- Job: back plate of an overhung cage that spins a wafer cassette at 1,800 rpm.
- Datum: centre of the front face, Y up, mm.
- Back: a drive stem with a 43.95 collar is centred and welded, 1.5 deep.
- Centre: a bolt head of 12.5 passes through from the front. Its 10 × 1.5 O-ring, in a groove of 10.35 diameter, must seal wherever the bolt stands; the groove moves between 2.5 and 9 behind the front face.
- Front, welded and to be located: 7.94 rods at radius 86 (190°, 350°) and radius 77 (63°, 117°); a 9.53 rod at (0, 128); 6.35 stops at (±79, 6). Flat bars butt on the face.
- Each bar's root brings up to 15 N·m.
- Balance: remove 2,500 g·mm from the −Y side, near the back.
- Bowl opening 290; deionised water, 20 to 80 °C.
- 150 a year.

The O-ring decides the thickness. It needs a smooth bore from 2.5 to 9 mm behind the front face. A bore 10 mm long with a 1.1 mm lead-in covers that, and the 1.5 mm stem seat behind it makes 11.5 mm in all. The bore is 12.7 mm, which squeezes the cord by 22%. It is reamed after welding, because the heat moves it.

I turn the disc from 12.7 mm 316L plate, so both faces clean up, and make it 280 mm across to clear the bowl by 5 mm a side. Rods and stops drop into flat-bottomed seats 3 mm deep, milled 0.05 to 0.08 mm over their diameters, which locate them for welding.

For balance, three blind holes of 15 mm, 5 mm deep, sit in the back at radius 118.5. Each removes 7 g, together about 2,500 g·mm. They do not break through to the cassette's side.

CAD program (OpenSCAD, mm):

```openscad
// Drive disc.

$fn = 96;

ROTOR_D = 280;
DISC_T = 11.5;
RIM_CHAMFER = 0.8;
HOLE_EDGE = 0.3;
KEY_HOLE_D = 12.7;  // the bolt's O-ring seals in it
KEY_LEAD_D = 13.5;  // lead-in for the O-ring
KEY_LEAD_ANGLE = 20;
SEAT_DEPTH = 3;  // flat-bottomed seats locate the rods for welding
TRIM_D = 15;
TRIM_DEPTH = 5;
TRIM_AT = 118.5;
TRIM_ANGLES = [-100, -90, -80];
STOP_SEAT_D = 6.4;
STOP_X = 79;
STOP_Y = 6;
ROD_SEAT_D = 8;
BENT_ROD_AT = 86;
BENT_ROD_ANGLES = [190, -10];
MIDDLE_SEAT_D = 9.6;
MIDDLE_Y = 128;
RETAINER_AT = 77;  // these rods carry sleeves of 9.7, which a 150 mm wafer meets 3 before its centre crosses the axis
RETAINER_ANGLES = [117, 63];
STEM_SEAT_D = 44;
STEM_SEAT_DEPTH = 1.5;  // this joint lies on the dry side of the O-ring
SIDES = [-1, 1];
eps = 0.01;

function polar(radius, angle) = radius * [cos(angle), sin(angle)];

// [diameter, places]
DISC_SEATS = [
    [STOP_SEAT_D, [for (side = SIDES) [side * STOP_X, STOP_Y]]],
    [ROD_SEAT_D, concat(
        [for (a = BENT_ROD_ANGLES) polar(BENT_ROD_AT, a)],
        [for (a = RETAINER_ANGLES) polar(RETAINER_AT, a)]
    )],
    [MIDDLE_SEAT_D, [[0, MIDDLE_Y]]],
];
TRIM_HOLES = [for (a = TRIM_ANGLES) polar(TRIM_AT, a)];

// disc with its chamfered rim, key hole and stem seat
module blank() {
    rim = ROTOR_D / 2;
    lead = (KEY_LEAD_D - KEY_HOLE_D) / 2 / tan(KEY_LEAD_ANGLE);
    rotate_extrude($fn = 360)
        polygon([
            [KEY_LEAD_D / 2, 0],
            [rim - RIM_CHAMFER, 0],
            [rim, RIM_CHAMFER],
            [rim, DISC_T - RIM_CHAMFER],
            [rim - RIM_CHAMFER, DISC_T],
            [STEM_SEAT_D / 2, DISC_T],
            [STEM_SEAT_D / 2, DISC_T - STEM_SEAT_DEPTH],
            [KEY_HOLE_D / 2, DISC_T - STEM_SEAT_DEPTH],
            [KEY_HOLE_D / 2, lead],
        ]);
}

// blind hole down from z = 0, with a chamfered mouth
module trim_hole() {
    translate([0, 0, -TRIM_DEPTH])
        cylinder(d = TRIM_D, h = TRIM_DEPTH + eps);
    translate([0, 0, -HOLE_EDGE])
        cylinder(r1 = TRIM_D / 2, r2 = TRIM_D / 2 + HOLE_EDGE + eps, h = HOLE_EDGE + eps);
}

difference() {
    blank();
    for (place = TRIM_HOLES)
        translate([place[0], place[1], DISC_T])
            trim_hole();
    for (seat = DISC_SEATS)
        for (place = seat[1])
            translate([place[0], place[1], -eps])
                cylinder(d = seat[0], h = SEAT_DEPTH + eps);
}
```
